A table-top robot arm needs a base that ties its lowest joint to a kiosk counter, takes a tilting moment of 110 N m and lets the supply cable in; 800 a year. Heights are from the counter, which has four M6 threads on a 110 mm circle and two 5 mm pins, 3 mm high, 110 mm apart on a line 10 mm off centre, parallel to the bolt square, within a free 150 mm circle. The joint's 99.9 mm spigot comes down to 57.7 mm, with ten M4 radial threads and a 3 mm clocking pin at 63.2 mm, and a ring on it at 69.2 mm limits the height; an 11 mm wide rubber band covers these screws. A panel socket with an M20 x 1.5 thread sits 25 mm up, under the clocking pin, opposite the counter pins, and its wires are reached from below. Inside, all its wires go to a clamp on an M3 post, and the earth wire runs on from there to an M4 screw; the base holds both post and screw. A dot above the socket meets one on the joint at the joint's zero.

The shape is round and 800 a year does not call for a die, so I turn it from 6061-T6 hollow bar and mill the rest.

The bolts stand right under the 109 mm neck. I flare the base to 130 mm and cut four pockets, 20 mm wide and 42 mm high, out through the flare. An M6 x 30 screw stands upright in them, with 14 mm of metal under its head. The arm swings all round, and the worst tilt is over a corner of the bolt square: two bolts then lie on the tilting axis, and the moment loads a single one with about 110 / 0.11 = 1000 N, which is little for M6.

On top, a collar 107 mm outside and 100 mm inside takes the spigot, which stops on a ledge. A hole and a slot fit the two pins without binding. A recessed opening below, with threads for a cover, gives access to the wires.

The pockets leave only 3 mm of wall behind them and 1.7 mm under the band's groove, and they gather dirt.

CAD program (build123d, mm):

```python
"""Foot."""

import math
from functools import cache
from build123d import *

SHOULDER_HEIGHT = 140.2  # mounting face to J2
LEAD = (chamfer, 0.5)  # lead-in of bores, pilots and shaft ends
CLOSE = 0.01  # off a pilot or shaft that centres the cam or an encoder ring, H6/h5
TIGHT = 0.02  # on a pressed pin or pilot; half of it on a bearing seat, k5
CLEAR = {2: 2.4, 2.5: 2.9, 3: 3.4, 4: 4.5, 6: 6.6}
SUNK_HEAD = 2.24  # ISO 10642, times the thread
BAND_T = 1.5
SEAM_GAP = 0.5
TURNING_GAP = 2
ZERO_DOT, ZERO_DEPTH, ZERO_OFF = 2, 0.5, 4  # a dot on each side of the seam: they meet at the joint's zero
HEAD_SINK = 0.2
DOWEL_SLOT = 3.1
SLOT_PAST = 2
LIP, LIP_PLAY = 3, 0.3  # centres the cap
CAP_WALL = 2
CAP_SCREW_INSET = 5.2
PILOT = 3  # of the output flange on the toothed ring, and of the adapter in the carrier
CAM_WEB = 3
CAM_PILOT = 1.5
ADAPTER_T, CARRIER_WALL, WINDING_GAP = 4, 10.5, 1
SEAL_W = 4
SEAL_WALL = 1.5
TRACK_UNDER, TRACK_RAMP = 0.2, 1  # the seal's track is thinner than the front bearing, which passes it without touching
SHOULDER_T = 1.2
SNAP_GROOVE = 1.3
SNAP_LAND = 0.8
TAPPED = 7.5  # depth of the small blind threads


class Joint:
    """One size of joint. Its z runs along the axis toward the cap, from where the branch (along x) crosses it."""
    ring_pilot = PILOT

    def __init__(self):
        self.neck = self.barrel - 1  # branch and link ends
        self.collar = self.barrel - 2 * BAND_T
        self.room = self.barrel - 2 * self.wall
        self.lip = self.barrel - 2 * CAP_WALL - LIP_PLAY
        self.flange_face = -self.front - self.band / 2
        self.flange_back = -self.front + self.band / 2
        self.wear_seat = self.flange_back + SEAM_GAP
        self.nose = self.wear_seat + TURNING_GAP
        self.spline_face = self.flange_back - self.ring_pilot
        self.shaft_face = self.spline_face + 4 + CAM_WEB
        self.brim = self.spline_face + self.gear_len
        self.ring_face = self.brim - self.ring_len
        self.carrier_face = self.brim + ADAPTER_T
        self.seat = self.carrier_face + self.carrier_flange
        self.hub_end = self.carrier_face + self.front_bearing[2]
        self.washer_seat = self.carrier_face - self.washer_high
        self.seal_face = self.washer_seat - SEAL_WALL - SEAL_W
        self.stack_from = self.hub_end + WINDING_GAP + self.winding
        self.stack_to = self.stack_from + self.stack
        self.floor = self.stack_to + self.winding + WINDING_GAP
        self.deck = self.floor + CARRIER_WALL
        self.rear_from = self.floor + SHOULDER_T
        self.rear_to = self.rear_from + self.rear_bearing[2]
        self.cap_seat, self.cap_circle = self.rim + LIP, self.barrel - 2 * CAP_SCREW_INSET
        self.tube = self.steady[0]
        self.shaft_bore = self.tube + 2
        self.shaft_hollow, self.hollow_from = self.steady[1] - 1.5, self.shaft_face + TAPPED + 2
        self.motor_pilot = self.motor + 1
        self.shaft_nose = self.front_bearing[0] - 1
        self.shaft_tail = self.rear_bearing[0] - 1
        self.cam_seat = (self.shaft_nose - CLOSE, self.shaft_face, self.shaft_face + CAM_PILOT + 1)  # diameter, from, to
        self.seal_track = (self.front_bearing[0] - TRACK_UNDER, self.cam_seat[2] + 1.5, self.carrier_face - TRACK_RAMP)
        self.front_seat = (self.front_bearing[0] + TIGHT / 2, self.carrier_face, self.hub_end)
        self.rear_seat = (self.rear_bearing[0] + TIGHT / 2, self.rear_from, self.rear_to + SNAP_GROOVE + SNAP_LAND)
        self.brim_oring = self.brim_bore + 4
        self.spline_oring = self.output_circle - 6
        self.branch_seam = Pos(self.branch, 0, 0) * Rot(0, 90, 0)


class ArmJoint(Joint):
    """What J1, J2 and J3 share"""
    family = "Arm"
    front_bearing, rear_bearing, steady = (30, 42, 7), (25, 37, 7), (15, 21, 4)  # 6806, 6805, 6702
    clip_groove, clip_width = 21.5, 1.75
    washer, washer_high, washer_free, preload = (41.6, 35, 0.5), 2, 4, 75  # outside, bore, thickness; heights; N
    cam_circle, cam_screw = 23, 3
    brake, brake_circle, brake_watts = 52, 46, 7
    motor_ring, motor_track, motor_scale = 55, 42, ("iC-MU", 64)  # outside and inside of the tracks; sensor and pole pairs
    output_ring, output_scale = 33.5, ("iC-MU150", 32)
    pillar_circle, board = 62, 72


class LargeJoint(ArmJoint):
    """J1 and J2."""
    name = "Large"
    barrel, front, back, branch, band = 110, 77, 68, 64, 11  # front and branch end at the middle of their bands
    rim, blend = 57.5, 3
    wall, front_bore, branch_bore, socket, seam_screws, seam_screw = 4, 102, 95, 100, 10, 4
    gear, gear_len, ring_len, teeth, spline, brim_bore = 90, 29, 20.5, 51, 70, 70  # size 20
    gear_circle, gear_screws, output_circle, output_screws = 84, 12, 62, 16
    motor, motor_gap, rotor_bore, stack, winding, motor_rim = 70, 51, 40, 14, 5, 2
    carrier, carrier_flange, lead_radius, gear_screw_len, grommet = 78, 3.5, 31, 35, 3.5
    rated, peak, torque_constant, brake_piece = 52, 107, 0.15, "Arm brake"  # N m at the joint; N m/A at the motor


LARGE = LargeJoint()
FOOT, FOOT_SIDE, FOOT_FLARE = 130, 39, 15
FOOT_SEAM = SHOULDER_HEIGHT - LARGE.front
FOOT_ROOM, FOOT_HATCH, FOOT_LEDGE = 92, 70, 14
BOLT_CIRCLE, BOLT_HOLE, BOLT_SEAT = 110, 6.5, 14  # four M6
POCKET_W, POCKET_H, POCKET_BACK, POCKET_CORNER = 20, 42, 49, 4.5  # out through the flare: room for an upright M6 x 30 and a plain key
LOCATOR, LOCATOR_SLOT, LOCATOR_DEPTH, LOCATOR_AT = 5, 7, 4, (-10, 55)
COVER = 92
COVER_RECESS = 4
COVER_CIRCLE = 81
INLET_FLAT = 63
INLET_HEIGHT = 25
INLET_THREAD = 20
EARTH_ANGLE = 90
CLAMP_ARM = 9
CLAMP_AT = 38


def section(*corners):
    """Half section about z through corners (diameter, z); a third entry, (chamfer or fillet, size), breaks that corner."""
    with BuildSketch(Plane.XZ) as half:
        Polygon(*[(d / 2, z) for d, z, *_ in corners], align=None)
        for d, z, *edge in corners:
            for treat, size in edge:
                treat(half.vertices().sort_by_distance((d / 2, z))[0], size)
    return half.sketch


def ring_section(bore, outside, z0, z1):
    return section((bore, z0), (outside, z0), (outside, z1), (bore, z1))


def polar(radius, angle, z=0):
    return radius * math.cos(math.radians(angle)), radius * math.sin(math.radians(angle)), z


ABOVE = (Align.CENTER, Align.CENTER, Align.MIN)
BELOW = (Align.CENTER, Align.CENTER, Align.MAX)


def circle_of(diameter, count, z, start=0, facing=Location()):
    """Places on a bolt circle."""
    return [Pos(polar(diameter / 2, start + k * 360 / count, z)) * facing for k in range(count)]


def radial(diameter, angle=0, z=0):
    """A place on a round face, its z pointing outward."""
    return Rot(0, 0, angle) * Pos(diameter / 2, 0, z) * Rot(0, 90, 0)


def seam_screws(j, diameter):
    return [radial(diameter, (k + 0.5) * 360 / j.seam_screws) for k in range(j.seam_screws)]


@cache
def socket_cut(j):
    """What is cut from a neck to make the collar of a seam; z = 0 is the middle of the band, the mouth looks to +z."""
    half = j.band / 2
    with BuildPart() as cut:
        revolve(ring_section(j.collar, j.barrel + 2, -half, half + 1), Axis.Z)
        revolve(section((0, -half), (j.socket, -half), (j.socket, half - LEAD[1]), (j.socket + 4 * LEAD[1], half + LEAD[1]), (0, half + LEAD[1])), Axis.Z)
        head = SUNK_HEAD * j.seam_screw
        with Locations(*seam_screws(j, j.collar + 2 * HEAD_SINK)):
            Cone(0, head / 2 + 2 * HEAD_SINK, head / 2 + 2 * HEAD_SINK, align=BELOW)
            Cylinder(CLEAR[j.seam_screw] / 2, head, align=BELOW)
        with Locations((j.socket / 2, 0, -SLOT_PAST)):
            Box(j.band, DOWEL_SLOT, j.band, align=ABOVE)
    return cut.part


def neck_dot(j, angle=270):
    """In the frame of the seam."""
    return radial(j.neck, angle, -j.band / 2 - ZERO_OFF / 2)


def foot_section():
    j = LARGE
    ledge, top = FOOT_SEAM - j.band / 2, FOOT_SEAM + j.band / 2
    return section((COVER + 1, 0, LEAD), (FOOT, 0, LEAD), (FOOT, FOOT_SIDE, (fillet, 8)), (j.neck, FOOT_SIDE + FOOT_FLARE, (fillet, 8)), (j.neck, ledge),
                   (j.collar, ledge), (j.collar, top), (j.socket, top, LEAD), (j.socket, ledge), (FOOT_ROOM, ledge), (FOOT_ROOM, FOOT_LEDGE),
                   (FOOT_HATCH, FOOT_LEDGE, LEAD), (FOOT_HATCH, COVER_RECESS), (COVER + 1, COVER_RECESS))


INLET = radial(2 * INLET_FLAT, 0, INLET_HEIGHT)
EARTH = polar(COVER_CIRCLE / 2, EARTH_ANGLE, FOOT_LEDGE)
CLAMP_POST = (CLAMP_AT, -CLAMP_ARM, FOOT_LEDGE)
FOOT_DOT = Pos(0, 0, FOOT_SEAM) * neck_dot(LARGE, 0)

with BuildPart() as part:
    revolve(foot_section(), Axis.Z)
    add(Pos(0, 0, FOOT_SEAM) * socket_cut(LARGE), mode=Mode.SUBTRACT)
    with BuildSketch(*[radial(2 * POCKET_BACK, angle, BOLT_SEAT + POCKET_H / 2) for angle in range(45, 360, 90)]):
        RectangleRounded(POCKET_H, POCKET_W, POCKET_CORNER)
    extrude(amount=FOOT / 2 - POCKET_BACK + 1, mode=Mode.SUBTRACT)
    with Locations(*circle_of(BOLT_CIRCLE, 4, 0, 45)):
        Hole(BOLT_HOLE / 2, BOLT_SEAT)
    with BuildSketch():
        with Locations(LOCATOR_AT):
            Circle(LOCATOR / 2)
        with Locations((LOCATOR_AT[0], -LOCATOR_AT[1])):
            SlotOverall(LOCATOR_SLOT, LOCATOR, rotation=90)
    extrude(amount=LOCATOR_DEPTH, mode=Mode.SUBTRACT)
    with Locations(*circle_of(COVER_CIRCLE, 4, 0, 45)):
        Hole(3 / 2, FOOT_LEDGE)
    with Locations(CLAMP_POST):
        Hole(3 / 2, FOOT_LEDGE)
    with Locations(EARTH):
        Hole(4 / 2, FOOT_LEDGE)
    with Locations(INLET):
        Box(FOOT, FOOT, FOOT / 2 - INLET_FLAT + 1, align=ABOVE, mode=Mode.SUBTRACT)
        Hole(INLET_THREAD / 2, INLET_THREAD)
    with Locations(FOOT_DOT):
        Hole(ZERO_DOT / 2, ZERO_DEPTH)

result = part.part
```
